We need the foot of a tilting rotary table, 1,000 a year. Datum: the floor under the tilt axis, x along the axis, y to the rear.

- Tilt axis 62 high. The tilting body has 27.96 journals; its far shoulder is at x = -88.98 and that journal ends at x = -106.5. A clamp cap must be able to pinch the support there.
- The near support is a separate 18 mm plate against x = 89, held by four M6 screws (y ±14.5, ±33.5) and two 6 mm dowels (y ±24), all 9 high.
- Level, the body's underside is 37 high and covers the foot to y = 132. Upright, it stands at y = 25. Both positions need adjustable stops.
- The body's front swings within 52 of the axis. The upright platter's rim comes down to 17.
- Machine: 14 mm T-slot along y, M12 bolts, 14 mm tenons.

Cuts of 500 N act up to 118 from the axis, amid coolant and chips.

The foot has to be stiff, heavy and full of hollows, so it is sand cast in iron with 1 degree of draft, then milled, bored and ground on the sole and the two faces that set the span.

The far cheek is cast on. It is 18 mm thick at the bore, so the journal ends 0.5 mm inside it and a cap can pinch it. Its 22.5 mm top radius leaves 8.5 mm of iron round the 28 mm bore.

Both M12 bolts sit on the centre line, 54 mm apart: a hole at y = 44 and a slot open to the rear. One T-slot is then enough, and the front nut is reached with the body upright. A tenon groove 2.5 mm deep runs beneath.

The floor is 18 mm thick, with a trough for the body's front and a scoop down to 13 mm for the platter. An M8 thread at the rear takes the level stop. A rib beside the cheek, 34 mm high, carries the upright stop on about 12.5 mm of thread.

The part in CadQuery (millimetres):

```python
"""Base."""

from math import acos, atan, cos, radians, sin, tan
import cadquery as cq

DRAFT = 1
BREAK = 0.5
AXIS_H, BASE_H, BASE_HALF, BASE_REAR = 62, 18, 89, 123
CHEEK_T, CHEEK_HALF, CHEEK_R, CHEEK_KNEE = 18, 42, 22.5, 19
CHEEK_OUT = BASE_HALF + CHEEK_T
CHEEK_STEP, CHEEK_STEP_Z = 3, 36
TROUGH_R, TROUGH_END, SCOOP_Z, SCOOP_FLAT, SCOOP_HALF = 52, 70, 13, 42, 60
KEYWAY_W, KEYWAY_H, TENON_YS = 14, 2.5, (-26, 75)
BOLT_SLOT_W, BOLT_SLOT_Y, BOLT_HOLE_D, BOLT_HOLE_Y, BOLT_SEAT_D, BOLT_SEAT_Z = 14, 98, 13.5, 44, 28, 15  # two M12 hold-down bolts in one T-slot
PLATE_SCREW_YS = (-33.5, -14.5, 14.5, 33.5)
PLATE_SCREW_Z = 9
PLATE_TAP = 15
DOWEL_YS = (-24, 24)
DOWEL_SEAT = 12
DOWEL_TIGHT_D = 5.99
STOP_AT = (61, 112)
RIB_END, RIB_Y, RIB_TOP, RIB_BOLT_X, RIB_BOLT_Z = -30, 27, 34, -45, 26  # carries the stop bolt that sets 90 degrees
RIB_SEAT_Y, RIB_SEAT_L, RIB_SEAT_W = 40, 30, 16  # seat of its locknut, with room for a spanner
TRUNNION_D = 28
TAP_DRILL = {2: 1.6, 3: 2.5, 4: 3.3, 5: 4.2, 6: 5, 8: 6.8, 10: 8.5}


def drilled(d, depth, point=True):
    """A blind hole that runs in from the origin along -x."""
    tip = -depth - d / 2 / tan(radians(59)) * point
    return (
        cq.Workplane("XY")
        .polyline([(1, 0), (tip, 0), (-depth, d / 2), (1, d / 2)])
        .close()
        .revolve(360, (0, 0, 0), (1, 0, 0))
    )


def tapped(d, depth):
    """Blind threads; the tap drill goes half a diameter deeper."""
    return drilled(TAP_DRILL[d], depth + d / 2).union(drilled(d, depth, point=False))


def cheek_outline(x):
    """The rounded triangle of the cheek, in y and z."""
    rise = AXIS_H - CHEEK_KNEE
    touch = acos(CHEEK_R / (CHEEK_HALF**2 + rise**2) ** 0.5) - atan(rise / CHEEK_HALF)
    y, z = CHEEK_R * cos(touch), CHEEK_R * sin(touch)
    return (
        cq.Workplane("YZ", origin=(x, 0, 0))
        .moveTo(y, AXIS_H + z)
        .threePointArc((0, AXIS_H + CHEEK_R), (-y, AXIS_H + z))
        .lineTo(-CHEEK_HALF, CHEEK_KNEE)
        .lineTo(-CHEEK_HALF, 0)
        .lineTo(CHEEK_HALF, 0)
        .lineTo(CHEEK_HALF, CHEEK_KNEE)
        .close()
    )


def drafted_block(x0, x1, y0, y1, height, corner=0):
    plan = cq.Sketch().polygon([(x0, y0), (x1, y0), (x1, y1), (x0, y1), (x0, y0)])
    if corner:
        plan = plan.vertices(">Y").fillet(corner).reset()
    return cq.Workplane("XY").placeSketch(plan).extrude(height, taper=DRAFT)


slot_length = 2 * (BASE_REAR - BOLT_SLOT_Y)
bolt_slot = (
    cq.Workplane("XY")
    .moveTo(0, BASE_REAR)
    .slot2D(slot_length + BOLT_SLOT_W, BOLT_SLOT_W, 90)
    .extrude(2 * BASE_H, taper=-2 * DRAFT)
)

# trough that the body's front swings through
trough_top, trough_low = BASE_H + 5, 5
trough_foot = TROUGH_END - (trough_top - trough_low) * tan(radians(20))
trough = (
    cq.Workplane("XZ")
    .polyline([(-CHEEK_OUT, trough_low), (trough_foot, trough_low), (TROUGH_END, trough_top), (-CHEEK_OUT, trough_top)])
    .close()
    .extrude(60, both=True)
    .intersect(cq.Workplane("YZ").moveTo(0, AXIS_H).circle(TROUGH_R).extrude(CHEEK_OUT, both=True))
)

# scoop for the upright platter
flare, top = 2 * SCOOP_HALF - SCOOP_FLAT, 2 * BASE_H - SCOOP_Z
scoop = (
    cq.Workplane("XZ")
    .polyline([(-SCOOP_FLAT, SCOOP_Z), (SCOOP_FLAT, SCOOP_Z), (flare, top), (-flare, top)])
    .close()
    .extrude(CHEEK_HALF + 1)
    .edges("|Y and <Z")
    .fillet(40)
)

# far cheek
far_cheek = (
    cheek_outline(-CHEEK_OUT - 10)
    .extrude(2 * CHEEK_T)
    .intersect(drafted_block(-CHEEK_OUT - 1.5, CHEEK_STEP - BASE_HALF, -CHEEK_HALF, CHEEK_HALF, 2 * AXIS_H))
)

base = (
    drafted_block(-BASE_HALF, BASE_HALF + 3.5, -CHEEK_HALF, BASE_REAR, BASE_H, corner=3)
    .cut(bolt_slot)
    .cut(trough)
    .cut(scoop)
    .union(far_cheek)
    .union(drafted_block(-BASE_HALF, RIB_END, RIB_Y, CHEEK_HALF, RIB_TOP))
)

# machined ends
base = base.intersect(
    cq.Workplane("XY", origin=(-CHEEK_OUT, 0, 0))
    .box(CHEEK_OUT + BASE_HALF, 3 * BASE_REAR, 3 * BASE_REAR, centered=(False, True, True))
)

# face for the trunnion's shoulder
base = base.cut(
    cq.Workplane("XY", origin=(-BASE_HALF, 0, CHEEK_STEP_Z))
    .box(10, 2 * CHEEK_HALF, AXIS_H, centered=(False, True, False))
)

# seats of the hold-down nuts
seats = cq.Workplane("XY", origin=(0, 0, BOLT_SEAT_Z))
base = base.cut(
    seats.moveTo(0, BASE_REAR).slot2D(slot_length + BOLT_SEAT_D, BOLT_SEAT_D, 90).extrude(BASE_H)
)
base = base.cut(
    cq.Workplane("XY", origin=(0, BOLT_HOLE_Y, BOLT_SEAT_Z)).circle(BOLT_SEAT_D / 2).extrude(BASE_H)
)

ends = base.faces("<Z or >X or <X").edges().vals()
cheek = base.edges(
    cq.selectors.BoxSelector(
        (-BASE_HALF - 0.01, -CHEEK_HALF, CHEEK_STEP_Z + 1), (-BASE_HALF + 0.01, CHEEK_HALF, 2 * AXIS_H)
    )
).vals()
rear = base.edges(
    cq.selectors.BoxSelector(
        (-BASE_HALF, CHEEK_HALF + 1, BASE_H - 0.01), (BASE_HALF, BASE_REAR, BASE_H + 0.01)
    )
).vals()
front = base.edges(
    cq.selectors.BoxSelector(
        (-BASE_HALF + 10, -CHEEK_HALF, SCOOP_Z - 0.01), (BASE_HALF, 1 - CHEEK_HALF, BASE_H + 0.01)
    )
).vals()
base = base.newObject(ends + cheek + rear + front).chamfer(BREAK)

# seat of the upright stop's locknut
base = base.cut(
    cq.Workplane("XY", origin=(RIB_BOLT_X, RIB_SEAT_Y + RIB_SEAT_W / 2, BOLT_SEAT_Z))
    .slot2D(RIB_SEAT_L + RIB_SEAT_W, RIB_SEAT_W)
    .extrude(RIB_TOP)
)
base = base.cut(
    cq.Workplane("XZ", origin=(RIB_BOLT_X, RIB_Y, RIB_BOLT_Z))
    .circle(8 / 2)
    .extrude(-(RIB_SEAT_Y - RIB_Y + 1))
)

# key groove
flank = [(KEYWAY_W / 2 + BREAK, 0), (KEYWAY_W / 2, BREAK), (KEYWAY_W / 2, KEYWAY_H)]
base = base.cut(
    cq.Workplane("XZ", origin=(0, -CHEEK_HALF, 0))
    .polyline(flank + [(-x, z) for x, z in flank[::-1]])
    .close()
    .extrude(-CHEEK_HALF - BOLT_SLOT_Y)
)

# trunnion bore
base = base.cut(
    cq.Workplane("YZ", origin=(-CHEEK_OUT, 0, AXIS_H)).circle(TRUNNION_D / 2).extrude(CHEEK_T + 1)
)

base = base.cut(  # M5 for the machine's tenons
    cq.Workplane("XY").pushPoints([(0, y) for y in TENON_YS]).circle(5 / 2).extrude(BASE_H)
)
base = base.cut(cq.Workplane("XY").moveTo(*STOP_AT).circle(8 / 2).extrude(BASE_H))
base = base.cut(cq.Workplane("XY").moveTo(0, BOLT_HOLE_Y).circle(BOLT_HOLE_D / 2).extrude(BASE_H))

for y in PLATE_SCREW_YS:
    base = base.cut(tapped(6, PLATE_TAP).translate((BASE_HALF, y, PLATE_SCREW_Z)))
for y in DOWEL_YS:
    base = base.cut(drilled(DOWEL_TIGHT_D, DOWEL_SEAT).translate((BASE_HALF, y, PLATE_SCREW_Z)))

result = base
```
